Three small servo motors and one cross shaft in the robot all carry the same belt pulley. Measure from the motor's mounting face.

The shaft is 14 mm in diameter and ends at 30 mm, with a 17 mm shoulder at 3 mm. The key is 5 mm wide and 20 mm long, and stands 9 mm from the axis. The shaft's end has an M5 thread. The belt is HTD 5M, 10 mm wide, with its middle at 24.5 mm, and the drives are laid out for 24 teeth. On the motors, a mounting plate and its screw heads fill the first 10 mm outside a 50 mm hole. On the cross shaft, with its shoulder likewise at 3 mm, a bearing housing with a 26 mm bore reaches to 6 mm, and its screw heads reach to 10 mm outside a 47 mm circle. Belts are changed from the shaft's free end, without drawing the pulley.

The highest torque is 3.8 Nm, reversing all day. It runs dry, under a cover. 1,600 a year.

The torque is modest: 3.8 Nm at the 19.1 mm pitch radius is a belt pull of 200 N. Aluminium 6061-T6 carries that and keeps the inertia low. The blank is turned from bar, then the 24 grooves are milled and the keyway is broached.

From the shoulder at 3 mm, a 24 mm hub passes through the plate's hole. On the cross shaft it enters the housing's 26 mm bore, with 1 mm to spare all round. A fixed flange, 48 mm across, stands from 16 to 18.5 mm, clear of the screw heads. The teeth follow up to 30.5 mm, so the 10 mm belt has 1 mm to spare on each side. The tip diameter is 24 × 5 / π − 1.14 = 37.06 mm.

The outer end has no flange of its own. A loose disc under the M5 end screw closes it, and with the disc off the belt slides on and off. The pulley stands 0.5 mm past the shaft's end, so that screw clamps it against the shoulder.

The part in FreeCAD (millimetres):

```python
"""Small pulley."""

import math
import FreeCAD as App
import Part
from FreeCAD import Vector

LEAD_IN = 0.5


def polar(radius, angle):
    return radius * math.cos(math.radians(angle)), radius * math.sin(math.radians(angle))


class Servo:
    """Flange face at z = 0, shaft toward +z."""

    def __init__(self, pilot, shaft, key):
        self.pilot = pilot  # diameter, height
        self.shaft = shaft  # diameter, length, shoulder diameter
        self.key = key  # width, how far it stands from the axis, length


SERVO_200 = Servo((50, 2.5), (14, 30, 17), (5, 9, 20))
SHOULDER = 0.5  # a motor's shaft shoulder stands this far above its pilot
KEYWAY = 0.3
BELT_PITCH = 5
PITCH_LINE = 0.57
TOOTH_GROOVE = (2.2, 1.6, 6, 0.5)  # a pulley's groove: depth, radius of its floor, flare of each flank in degrees, radius at the rim
SMALL_TEETH = 24
PULLEY_FLANGE, PULLEY_BACK, PULLEY_FACE = (48, 2), 16, (18.5, SERVO_200.shaft[1] + 0.5)  # along the motor's shaft


def tip_diameter(teeth):
    return round(teeth * BELT_PITCH / math.pi - 2 * PITCH_LINE, 2)


PULLEY_HUB = SERVO_200.pilot[1] + SHOULDER


def section():
    """Its (radius, z) outline, with every square outer corner chamfered."""
    bore, hub, flange, tip = SERVO_200.shaft[0] / 2, 24 / 2, PULLEY_FLANGE[0] / 2, tip_diameter(SMALL_TEETH) / 2
    start, end = PULLEY_FACE
    return [
        (bore + LEAD_IN, PULLEY_HUB),
        (hub - LEAD_IN, PULLEY_HUB),
        (hub, PULLEY_HUB + LEAD_IN),
        (hub, PULLEY_BACK),
        (flange - LEAD_IN, PULLEY_BACK),
        (flange, PULLEY_BACK + LEAD_IN),
        (flange, start - LEAD_IN),
        (flange - LEAD_IN, start),
        (tip, start),
        (tip, end - LEAD_IN),
        (tip - LEAD_IN, end),
        (bore + LEAD_IN, end),
        (bore, end - LEAD_IN),
        (bore, PULLEY_HUB + LEAD_IN),
    ]


def turn(points):
    """Revolves a (radius, z) outline about z."""
    outline = Part.makePolygon([Vector(r, 0, z) for r, z in points + points[:1]])
    return Part.Face(outline).revolve(Vector(0, 0, 0), Vector(0, 0, 1), 360)


def keyway(width, reach, start, end):
    return Part.makeBox(reach + KEYWAY, width, end - start, Vector(0, -width / 2, start))


def groove_side(teeth):
    """The +y side of a groove on +x: the floor's centre, the flank's ends, the rim's centre and the rim's end."""
    (depth, floor, flare, rim), tip = TOOTH_GROOVE, tip_diameter(teeth) / 2
    centre, along, across = Vector(tip - depth + floor, 0, 0), Vector(*polar(1, flare), 0), Vector(*polar(1, 90 + flare), 0)
    beside = centre + across * (floor + rim)
    length = math.sqrt(beside.dot(along) ** 2 - beside.Length ** 2 + (tip - rim) ** 2) - beside.dot(along)
    foot, corner = centre + across * floor, beside + along * length
    return centre, foot, foot + along * length, corner, corner * (tip / (tip - rim))


def belt_grooves(teeth, start, end):
    centre, foot, top, corner, lip = groove_side(teeth)
    crown = corner + (top + lip - corner * 2).normalize() * TOOTH_GROOVE[3]
    outside = Vector(lip.x + 1, lip.y + 0.2, 0)
    floor = Vector(centre.x - TOOTH_GROOVE[1], 0, start)
    (a, b, c, d, e), (f, g, h, i, j) = [
        [Vector(p.x, side * p.y, start) for p in (foot, top, crown, lip, outside)] for side in (1, -1)
    ]
    outline = Part.Wire([
        Part.Arc(f, floor, a).toShape(),
        Part.makeLine(a, b),
        Part.Arc(b, c, d).toShape(),
        Part.makeLine(d, e),
        Part.makeLine(e, j),
        Part.makeLine(j, i),
        Part.Arc(i, h, g).toShape(),
        Part.makeLine(g, f),
    ])
    groove = Part.Face(outline).extrude(Vector(0, 0, end - start))
    return [groove.rotated(Vector(0, 0, 0), Vector(0, 0, 1), 360 * k / teeth) for k in range(teeth)]


teeth = SMALL_TEETH

pulley = turn(section())
pulley = pulley.cut(belt_grooves(teeth, *PULLEY_FACE))
pulley = pulley.cut(keyway(*SERVO_200.key[:2], 0, PULLEY_FACE[1]))

result = pulley.removeSplitter()
Part.show(result)
```
